Housing of a small electric gripper, between motor and jaw guide; 1,000 a year, dry rooms. Datum: centre of the motor face, z towards the jaws, front at −y.
- Motor at z = 0: pilot 21.96 x 2 mm, M3 on a 31 mm square, screws reaching 8.5 mm in.
- A 15.4 mm wheel on the axis ends at z = 5. A 1.5 mm pin from the back, at z = 3.3, sweeps it through at least 30°.
- A block 17 x 23.2 x 12.3 mm slides 5.3 mm down from z = 26.5; parts under it reach z = 6.1, and z = 5.4 within 10.5 mm of the axis. It must not turn under 0.1 N m.
- Two levers, hubs 8.4 mm across with bushes 6 mm wide, swing 21° each way on 3 x 14 mm pins at x = ±13, z = 18.5; 110 N a pin. At mid-swing their arms, 5.8 mm wide, reach 12.2 mm up and 8.4 mm inwards from the pin's axis.
- Guide at z = 26.5: M2.5 at (±18, ±6.3), 2.5 mm dowels at (13, 6.3) and (−13, −6.3).
- Carrier on front or either side: two M5 21 mm apart, at z = 5 (front) or 4.5 (sides); 4 mm dowels 7.5 mm higher.

The body has to line up a motor, a sliding block, two pivots and a guide, so I mill it from one bar of 6061 and anodise it. At 1,000 a year a casting die would save little, since nearly every face is machined anyway.

It is 44 x 43 x 26.5 mm. The 22 mm pilot bore runs 7.5 mm deep and gives the wheel its room. Above it, a pocket 17.07 mm wide guides the block with 0.07 mm of play and takes its torque on the side walls.

A 6.4 mm slot crosses the pocket for the levers. It has three floors, each only as deep as the lever needs there; the middle one seats the hubs in line with their pins. The pivot holes are reamed to 2.98 mm from the front, up to a shoulder that sets the pin's depth. Each pin is gripped over 3.8 mm on both sides of the slot.

The release window is a fan of 17° each way, more than the 30° asked. It opens at the back, so the carrier holes go in the other three sides.

CAD program (FreeCAD, mm):

```python
"""Body."""

import math
import FreeCAD as App
import Part
from FreeCAD import Vector

LEAD_IN, EDGE_BREAK, DRILL_POINT = 0.3, 0.2, 140
PIN_D, PIN_CORE, PIN_PRESS = 2.5, 2.3, 0.02  # holes for pressed pins are reamed under size
PIN_HOLE = PIN_D - PIN_PRESS
# Blind holes are (d, depth, core, core_depth, pitch): tapped, or reamed if it has no pitch
BOLT_PITCH = 31
PILOT_D = 22
WHEEL_HOLE_D = 1.6
RELEASE_H = 4.6
RELEASE_SWING = 17
BODY_W, BODY_D, BODY_H, BODY_CORNER = 44, 43, 26.5, 5.3
BEVEL_H, BEVEL_ANGLE = 6, 20
MOUNT_PITCH, FRONT_MOUNT_Z, SIDE_MOUNT_Z, DOWEL_RISE = 21, 5, 4.5, 7.5
MOUNT_TAP, MOUNT_DOWEL, MOUNT_MOUTH = (5, 7, 4.2, 8.3, 0.8), (4, 3.5, 3.8, 4.1), 0.1
PIVOT_X, PIVOT_Z, PIVOT_D, PIVOT_L = 13, 18.5, 3, 14
PIVOT_CORE, PIVOT_RELIEF_D, PIVOT_RELIEF_L = 2.8, 3.1, 13
BOLT_TAP, PILOT_BORE_H = (3, 9.5, 2.5, 10.5, 0.5), 7.5
POCKET_Z, POCKET_R, POCKET_PLAY, POCKET_END_GAP = 5.5, 3.2, 0.07, 0.2
LEVER_SLOT_L, LEVER_SLOT_W, LEVER_SLOT_R, LEVER_SLOT_Z = 40, 6.4, 2.6, 18
ARM_ROOM_L, ARM_ROOM_Z, HUB_GAP = 22, 13, 0.25
GUIDE_SCREW_X = 18
GUIDE_SCREW_Y = 6.3
GUIDE_TAP = (2.5, 5, 2.05, 6, 0.45)
GUIDE_DOWEL = (PIN_HOLE, 3, PIN_CORE, 3.6)
GUIDE_SCREWS = [(sx * GUIDE_SCREW_X, sy * GUIDE_SCREW_Y) for sx in (-1, 1) for sy in (-1, 1)]
GUIDE_DOWELS = [(s * PIVOT_X, s * GUIDE_SCREW_Y) for s in (-1, 1)]
HUB_D = 8.4
YOKE_W = 17
YOKE_D = 23.2
LEVER_STEPS = [(LEVER_SLOT_L, LEVER_SLOT_Z), (2 * (PIVOT_X + HUB_GAP) + HUB_D, PIVOT_Z - HUB_D / 2 - HUB_GAP), (ARM_ROOM_L, ARM_ROOM_Z)]
UP, DOWN = Vector(0, 0, 1), Vector(0, 0, -1)


def prism(points, direction):
    points = [Vector(*p) for p in points]
    return Part.Face(Part.makePolygon(points + points[:1])).extrude(direction)


def octagon(width, depth, corner):
    x, y = width / 2, depth / 2
    return [(x, corner - y, 0), (x, y - corner, 0), (x - corner, y, 0), (corner - x, y, 0),
            (-x, y - corner, 0), (-x, corner - y, 0), (corner - x, -y, 0), (x - corner, -y, 0)]


def turned(*points):
    """A solid about z from its half section, (radius, z) by (radius, z)."""
    section = [Vector(r, 0, z) for r, z in points]
    face = Part.Face(Part.makePolygon(section + section[:1]))
    return face.revolve(Vector(0, 0, 0), Vector(0, 0, 1), 360)


def blind_hole(hole, mouth=EDGE_BREAK):
    """What a tapped or reamed hole takes away below z = 0: chamfer, finished length, drilled length and point."""
    d, depth, core_d, core_depth = hole[:4]
    r, core = d / 2, core_d / 2
    point = core / math.tan(math.radians(DRILL_POINT / 2))
    return turned((0, 0), (r + mouth, 0), (r, -mouth), (r, -depth), (core, -depth),
                  (core, -core_depth), (0, -core_depth - point))


def placed(shape, position, axis):
    """A copy of the shape at this position, with its z along the axis."""
    return shape.transformed(App.Placement(position, App.Rotation(UP, axis)).toMatrix())


def release_window():
    """The fan that the release pin sweeps behind the motor's axis."""
    mouth = WHEEL_HOLE_D / 2 + BODY_D / 2 * math.tan(math.radians(RELEASE_SWING))
    return [(WHEEL_HOLE_D / 2, 0, 0), (mouth, BODY_D / 2, 0), (-mouth, BODY_D / 2, 0), (-WHEEL_HOLE_D / 2, 0, 0)]


def rounded_box(length, width, radius, floor):
    """A box from the floor up through the top of the body, with round upright edges."""
    box = Part.makeBox(length, width, BODY_H, Vector(-length / 2, -width / 2, floor))
    return box.makeFillet(radius, [e for e in box.Edges if e.BoundBox.ZLength > BODY_H / 2])


mount, dowel = blind_hole(MOUNT_TAP, MOUNT_MOUTH), blind_hole(MOUNT_DOWEL, MOUNT_MOUTH)
bolt, guide_screw, guide_dowel = blind_hole(BOLT_TAP), blind_hole(GUIDE_TAP), blind_hole(GUIDE_DOWEL)
bevel = BEVEL_H * math.tan(math.radians(BEVEL_ANGLE))

body = prism(octagon(BODY_W, BODY_D, BODY_CORNER), Vector(0, 0, BODY_H))
for side in (-1, 1):
    body = body.cut(prism([(-BODY_W / 2, side * BODY_D / 2, BODY_H - BEVEL_H),
                           (-BODY_W / 2, side * BODY_D / 2, BODY_H),
                           (-BODY_W / 2, side * (BODY_D / 2 - bevel), BODY_H)], Vector(BODY_W, 0, 0)))

# NEMA 17 face
body = body.cut(turned((0, 0), (PILOT_D / 2 + LEAD_IN, 0), (PILOT_D / 2, LEAD_IN),
                       (PILOT_D / 2, PILOT_BORE_H), (0, PILOT_BORE_H)))
body = body.cut([placed(bolt, Vector(sx * BOLT_PITCH / 2, sy * BOLT_PITCH / 2, 0), DOWN)
                 for sx in (-1, 1) for sy in (-1, 1)])
body = body.cut(prism(release_window(), Vector(0, 0, RELEASE_H)))

# The pocket guides the yoke and keeps it from turning; the slot takes the levers
body = body.cut(rounded_box(YOKE_W + POCKET_PLAY, YOKE_D + 2 * POCKET_END_GAP, POCKET_R, POCKET_Z))
for length, floor in LEVER_STEPS:
    body = body.cut(rounded_box(length, LEVER_SLOT_W, LEVER_SLOT_R, floor)).removeSplitter()
opening = [e for e in body.Edges
           if e.BoundBox.ZMin > BODY_H - 0.01
           and abs(e.CenterOfMass.x) < LEVER_SLOT_L / 2 + 0.1
           and abs(e.CenterOfMass.y) < YOKE_D / 2 + POCKET_END_GAP + 0.1]
body = body.makeChamfer(LEAD_IN, opening)
body = body.cut([guide_screw.translated(Vector(x, y, BODY_H)) for x, y in GUIDE_SCREWS])
body = body.cut([guide_dowel.translated(Vector(x, y, BODY_H)) for x, y in GUIDE_DOWELS])

# Two M5 and two dowel holes in the front and in each side; the back stays free for the release
for origin, along, outward in (
        (Vector(0, -BODY_D / 2, FRONT_MOUNT_Z), Vector(1, 0, 0), Vector(0, -1, 0)),
        *[(Vector(side * BODY_W / 2, 0, SIDE_MOUNT_Z), Vector(0, 1, 0), Vector(side, 0, 0)) for side in (-1, 1)]):
    for s in (-1, 1):
        position = origin + along * (s * MOUNT_PITCH / 2)
        body = body.cut(placed(mount, position, outward))
        body = body.cut(placed(dowel, position + Vector(0, 0, DOWEL_RISE), outward))

# Pivot holes: reamed from the front to a shoulder, relieved at both mouths
core, reamed, relief = PIVOT_CORE / 2, (PIVOT_D - PIN_PRESS) / 2, PIVOT_RELIEF_D / 2
relief_end = BODY_D / 2 - PIVOT_RELIEF_L
pivot = turned((0, -BODY_D / 2), (relief, -BODY_D / 2), (relief, -relief_end), (reamed, -relief_end),
               (reamed, PIVOT_L / 2), (core, PIVOT_L / 2), (core, relief_end), (relief, relief_end),
               (relief, BODY_D / 2), (0, BODY_D / 2))
for x in (-PIVOT_X, PIVOT_X):
    body = body.cut(placed(pivot, Vector(x, 0, PIVOT_Z), Vector(0, 1, 0)))

result = body.removeSplitter()
Part.show(result)
```
